A swashplate passes the servos' motion to a turning rotor. This is its lower, non-turning ring, which holds the outer race of the bearing between the two halves.

- Bearing: 50 × 65 × 7 mm. It carries pull as well as push.
- A flat retainer, 87 mm across, lies on top and holds the outer race down with six M3 screws on a 78 mm circle, the first at 15°.
- Three pushrod joints are bolted to the rim by radial M5 screws at 0°, 120° and 240°, each with up to 160 N. A fourth at 32° holds a link that stops the ring from turning. All four seat 45 mm from the axis.
- The ring rides up and down with the controls, so it should be light.
- Outdoors in dry weather; ten a year.

The shape is round apart from its holes, so it is turned from 7075-T6, which is light and holds small threads well.

The joint seats fix the outside at 90 mm. A thickness of 9 mm leaves 2 mm above and below an M5 thread. Between rim and bearing there is 12.5 mm, enough for threads 8 mm deep that don't break through into the seat.

The bearing drops in from above on to a lip 2 mm wide and a little over 2 mm thick. The seat is 0.05 mm shallower than the race is wide, so the race stands proud and the retainer clamps it, not the ring. That is what lets the joint carry pull. But a bearing of normal class may be up to 0.12 mm narrower than 7 mm. In a fixed seat of 6.95 mm its race would lie up to 0.07 mm below the face, and only the light press would hold it endways. So measure each race before its ring is turned, and enter its width in the program as RACE_WIDTH: the seat comes out 6.83 to 6.95 mm deep. Until then the program stands at the narrowest race, 6.88 mm, since a seat can still be turned deeper. Measure a replacement bearing too, and turn the seat or the ring's top face to suit it. The bore is 0.02 mm under the race's 65 mm, for a light press. The six M3 holes fall between the radial ones and go right through.

The part in CadQuery (millimetres):

```python
"""Lower swash ring."""

import math
import cadquery as cq

PITCH = {2: 0.4, 3: 0.5, 4: 0.7, 5: 0.8, 6: 1.0, 8: 1.25, 10: 1.5}
CORE = {2: 1.6, 3: 2.5, 4: 3.3, 5: 4.2, 6: 5.0, 8: 6.8, 10: 8.5}
TIGHT = 0.005  # on the radius of a bearing seat, k5 or N7
LEAD = 0.4  # lead-in chamfer
SWASH_THICK = 9
LOWER_RING_R = 45
SWASH_BEARING = (50, 65, 7)
RACE_WIDTH = 6.88  # the narrowest outer race; enter the measured width of this ring's own, 6.88 to 7
RETAINER_NIP = 0.05
OUTER_RETAINER = {"screw_r": 39, "screws": 6, "start": 15}
SERVO_ANGLES = (0, 120, 240)
GUIDE_ANGLE = 32


def tap(r, d, depth):
    """A blind thread running inward along x from radius r, with its tap drill three pitches deeper."""
    core, end = CORE[d] / 2, depth + 3 * PITCH[d]
    tip = end + core * math.tan(math.radians(20))
    return (
        cq.Workplane("XY")
        .polyline([(r, 0), (r, d / 2), (r - depth, d / 2), (r - depth, core), (r - end, core), (r - tip, 0)])
        .close()
        .revolve(360, (0, 0, 0), (1, 0, 0))
    )


SWASH_RACE_AT = SWASH_THICK / 2 + RETAINER_NIP - RACE_WIDTH  # the bearing's underside, from the lower ring's middle

half, seat = SWASH_THICK / 2, SWASH_BEARING[1] / 2 - 2 * TIGHT
ring = (
    cq.Workplane("XZ")
    .polyline([
        (seat, half),
        (LOWER_RING_R, half),
        (LOWER_RING_R, -half),
        (seat - 2, -half),
        (seat - 2, SWASH_RACE_AT),
        (seat, SWASH_RACE_AT),
    ])
    .close()
    .revolve(360, (0, 0, 0), (0, 1, 0))
)
ring = ring.faces(">Z").edges("%CIRCLE").chamfer(LEAD)
ring = ring.faces("<Z").edges(cq.selectors.RadiusNthSelector(-1)).chamfer(LEAD)

for angle in (*SERVO_ANGLES, GUIDE_ANGLE):
    ring = ring.cut(tap(LOWER_RING_R, 5, 8).rotate((0, 0, 0), (0, 0, 1), angle))

ring = (
    ring.copyWorkplane(cq.Workplane("XY", origin=(0, 0, half)))
    .polarArray(OUTER_RETAINER["screw_r"], OUTER_RETAINER["start"], 360, OUTER_RETAINER["screws"])
    .hole(3)
)

result = ring
```
